- Closes the hollow under a robot's cast iron base, so that grit and coolant don't collect in it.
- Datum: the hollow's axis, at floor level.
- The hollow is 178 mm across. Round it lies a recess of 206 mm, whose flat ceiling is 8 mm above the floor.
- Six M4 threads in that ceiling, on a 188 mm circle, the first at 30°.
- Nothing may touch the floor, screw heads included; allow 3.4 mm for a head with its washer.
- No load beyond its own weight. Damp, with abrasive dust.
- 300 a year.

This is a lid without load, so flat sheet is enough. I cut it by laser from DC01, with no tool to pay for, and paint it against the damp.

The disc is 204 mm across. That leaves 1 mm of play all round in the recess and 13 mm of overlap on the rim outside the hollow. Six holes of 4.5 mm take the M4 screws and leave 5.75 mm of metal to the edge.

The sheet is 1.9 mm thick. Below it remain 8 − 1.9 = 6.1 mm, and with 3.4 mm of head and washer the screws stay 2.7 mm clear of the floor.

CAD program (build123d, mm):

```python
"""Closing plate. z = 0 is its underside, which lies 6.1 mm above the floor."""

import math
from functools import cache
from build123d import *

CLEAR = {3: 3.4, 4: 4.5, 5: 5.5, 6: 6.6, 8: 9, 10: 11}
THIN = 1.9
CLOSER_D = 204
Z = Vector(0, 0, 1)
CUT = Mode.SUBTRACT


def slope(angle):
    return math.tan(math.radians(angle))


def spun(profile, plane=Plane.XY):
    """The solid of a closed profile of (diameter, z) about the plane's axis."""
    return plane.location * Solid.revolve(Face(Wire.make_polygon([(d / 2, 0, z) for d, z in profile])), 360, Axis.Z)


def drill(*groups):
    """Cuts groups of holes; a blind one ends in the point of a 140 degree drill."""
    for h in groups:
        top = [(0, 0), (h.d, 0)] if not h.head else [(0, 0), (h.head[0], 0), (h.head[0], -h.head[1]), (h.d, -h.head[1])] if h.head[1] else [(0, 0), (h.head[0], 0), (h.d, (h.d - h.head[0]) / 2)]
        end = [(0, -h.depth)] if h.through else [(h.drill, -h.depth), (h.drill, -h.drilled)] * bool(h.pitch) + [(0, -h.drilled - h.drill / 2 * slope(20))]
        cutter = spun([*top, (h.d, -h.depth), *end])
        add([at * cutter for at in h.at()], mode=CUT)


def flat_plate(outline, thickness, *holes):
    """A piece of sheet on z = 0."""
    with BuildPart() as part:
        extrude(outline, amount=thickness, dir=Z)
        drill(*holes)
    return part.part


@cache
def make_closing_plate():
    with BuildSketch() as outline:
        Circle(CLOSER_D / 2)
        with PolarLocations(CLOSER_D / 2 - 8, 6, 30):
            Circle(CLEAR[4] / 2, mode=CUT)
    return flat_plate(outline.sketch, THIN)


result = make_closing_plate()
```
